Joins a fan motor's thin steel rotor cup to its shaft. Take the outer face of the cup's closed end as z = 0, z outward.
- Cup: 0.8 mm sheet with a 5.5 mm hole on the axis. The joint must hold without glue.
- Shaft: 2.99 mm h5, hardened, its end at z = 1.5. Nothing else holds the rotor on it.
- Preload spring: 4.2 mm outside, 0.4 mm wire, bears at z = -2.5 with 2.4 N.
- Room: an 8.6 mm opening in the plastic hub outside the cup; inside, a fixed tube begins at z = -3.5.
- Torque 5 mN·m, up to 15,800 rpm.
- Two motors per module: 600,000 a year.

A 0.8 mm sheet is too thin to grip a shaft, so the bush gives it 4 mm of length. Cold heading suits 600,000 small pieces and wastes little, and brass C260 is ductile enough for it.

The 7.5 mm head, 1.5 mm thick, bears on the outside of the cup. The 5.5 mm neck fills the hole, and its inner edge is staked out to a 6.3 mm rim, 0.4 mm thick. A 4.4 mm nose runs on to z = -2.5 as the spring's seat.

The bore is reamed to 2.97 mm H6, which makes the press fit 0.010 to 0.020 mm tight. That stretches the bore by 0.3 to 0.7%, so the brass yields a little; a brittle material would crack. Even 20 MPa of pressure on 35 mm² at a friction of 0.1 gives 70 N, or about 100 mN·m. The blank is stress relieved before reaming.

CAD program (CadQuery, mm):

```python
"""Bush, as staked. The outer face of the cup's closed end, z = 0 in the brief, is at z = 22.5 here; z runs outward in both."""

import cadquery as cq

BEARING_BORE = 3
SHAFT_D = BEARING_BORE - 0.01
SHAFT_Z1 = 24
CUP_T = 0.8
CUP_Z1 = 22.5
BUSH_HEAD_D, BUSH_NECK_D, BUSH_RIM_D, BUSH_RIM_T, BUSH_NOSE_D, BUSH_Z0 = 7.5, 5.5, 6.3, 0.4, 4.4, 20
BUSH_BORE = SHAFT_D - 0.02  # this press fit alone holds the rotor on its shaft

bore, seat = BUSH_BORE / 2, CUP_Z1 - CUP_T

result = (
    cq.Workplane("XZ")
    .polyline([
        (bore, BUSH_Z0),
        (BUSH_NOSE_D / 2, BUSH_Z0),
        (BUSH_NOSE_D / 2, seat - BUSH_RIM_T),
        (BUSH_RIM_D / 2, seat - BUSH_RIM_T),
        (BUSH_RIM_D / 2, seat),
        (BUSH_NECK_D / 2, seat),
        (BUSH_NECK_D / 2, CUP_Z1),
        (BUSH_HEAD_D / 2, CUP_Z1),
        (BUSH_HEAD_D / 2, SHAFT_Z1),
        (bore, SHAFT_Z1),
    ])
    .close()
    .revolve(360, (0, 0, 0), (0, 1, 0))
)
```
